A capacitor unit in a steel box, 400 mm wide, 300 high and 120 deep, hangs on a wall by four identical brackets, one near each corner of its back. Please design the bracket.

Measure from the box's upper edge and back face; the lower brackets sit upside down. Two M6 threads in the back lie 22 mm apart, 16 mm below the edge. Their button-head screws are 3.3 mm high and must stay off the wall. One M8 anchor holds each bracket, and a socket of 18 mm outside diameter must reach it past the box. Seen from the front, a cable gland under the box stands 22 mm to the right of the lower left bracket's middle and 35 mm in front of the back face; it is 33.5 mm across its corners and reaches 25 mm down.

The bracket may rise 50 mm above the edge, and the box may stand 20 mm off the wall.

The unit weighs up to 12 kg, centred about 65 mm off the wall. Let one upper bracket carry it all: 12 × 9.81 = 118 N down and 118 × 65 / 300 = 26 N outwards.

Rooms are dry, up to 35 °C. We need 4,000 a year.

The bracket has to hold the box by its back, yet keep the screw heads off the wall. A 4 mm joggle in 2.28 mm steel does this: the wall face stands 6.28 mm behind the box and the heads reach 2.28 + 3.3 = 5.58 mm, which leaves 0.7 mm.

The 10 mm anchor hole sits 18.5 mm above the box's edge, so the socket, 18 mm across its outside, clears the box by 9.5 mm. An open slot on each side also takes an M8 anchor, 18 mm or more off centre. The lower left bracket needs its outer slot: at the centre hole a long socket would foul the cable gland by 9 + 16.7 − 22 = 3.7 mm, and 18 mm further out it clears the gland by 14.3 mm.

The weakest section is beside the anchor hole, where 16 mm of width remains between the slots. The outward pull acts 34.5 mm below it: 26 × 34.5 / (16 × 2.28² / 6) = 65 MPa, low for DC01.

At 4,000 a year a progressive die pays. It pierces, notches, joggles and parts off from strip. Holes and slots stay over 8 mm from the bends, so forming doesn't distort them. Tumbling removes burrs, and zinc plating afterwards covers the cut edges.

CAD program (CadQuery, mm):

```python
"""Wall bracket. The joggle keeps the bolt heads off the wall."""

import math

import cadquery as cq

CLEAR_M6 = 6.6
BRACKET_W, BRACKET_T, BRACKET_REACH = 53, 2.28, 30
ANCHOR_D, ANCHOR_UP, SLOT_X, PRONG_R = 10, 18.5, 18, 3
BRACKET_FOOT, BOLT_DOWN, BOLT_PITCH = 26, 16, 22
JOGGLE, JOGGLE_R = 4, 2.28


def bracket_outline(stretch=0):
    """The bracket seen from the front; stretch lengthens it at the joggle, for the flat blank."""
    height = JOGGLE + BRACKET_T
    slots = (
        cq.Workplane("XY")
        .pushPoints([(s * BRACKET_W / 2, ANCHOR_UP + stretch) for s in (-1, 1)])
        .slot2D(BRACKET_W - 2 * SLOT_X + ANCHOR_D, ANCHOR_D)
        .extrude(height)
    )
    anchor = cq.Workplane("XY").center(0, ANCHOR_UP + stretch).circle(ANCHOR_D / 2).extrude(height)  # M8 wall anchor
    bolts = (
        cq.Workplane("XY")
        .pushPoints([(s * BOLT_PITCH / 2, -BOLT_DOWN) for s in (-1, 1)])
        .circle(CLEAR_M6 / 2)
        .extrude(height)
    )
    return (
        cq.Workplane("XY", origin=(0, -BRACKET_FOOT, 0))
        .box(BRACKET_W, BRACKET_FOOT + BRACKET_REACH + stretch, height, centered=(True, False, False))
        .cut(slots)
        .edges("|Z")
        .filter(lambda e: abs(e.Center().x) > SLOT_X + 1)
        .fillet(PRONG_R)
        .cut(anchor)
        .cut(bolts)
    )


low, high = BRACKET_T / 2, BRACKET_T / 2 + JOGGLE
miter = BRACKET_T / 2 * math.tan(math.radians(45 / 2))


def at_joggle(edge):
    return -BRACKET_FOOT / 2 < edge.Center().y < BRACKET_REACH / 2


section = [
    (-BRACKET_FOOT, 0),
    (miter, 0),
    (JOGGLE + miter, JOGGLE),
    (BRACKET_REACH, JOGGLE),
    (BRACKET_REACH, JOGGLE + BRACKET_T),
    (JOGGLE - miter, JOGGLE + BRACKET_T),
    (-miter, BRACKET_T),
    (-BRACKET_FOOT, BRACKET_T),
]
bracket = (
    cq.Workplane("YZ")
    .polyline(section)
    .close()
    .extrude(BRACKET_W, both=True)
    # inside of the bends
    .edges("|X")
    .filter(lambda e: at_joggle(e) and low < e.Center().z < high)
    .fillet(JOGGLE_R)
    # outside of the bends
    .edges("|X")
    .filter(lambda e: at_joggle(e) and not low < e.Center().z < high)
    .fillet(JOGGLE_R + BRACKET_T)
    .intersect(bracket_outline())
)

result = bracket
```
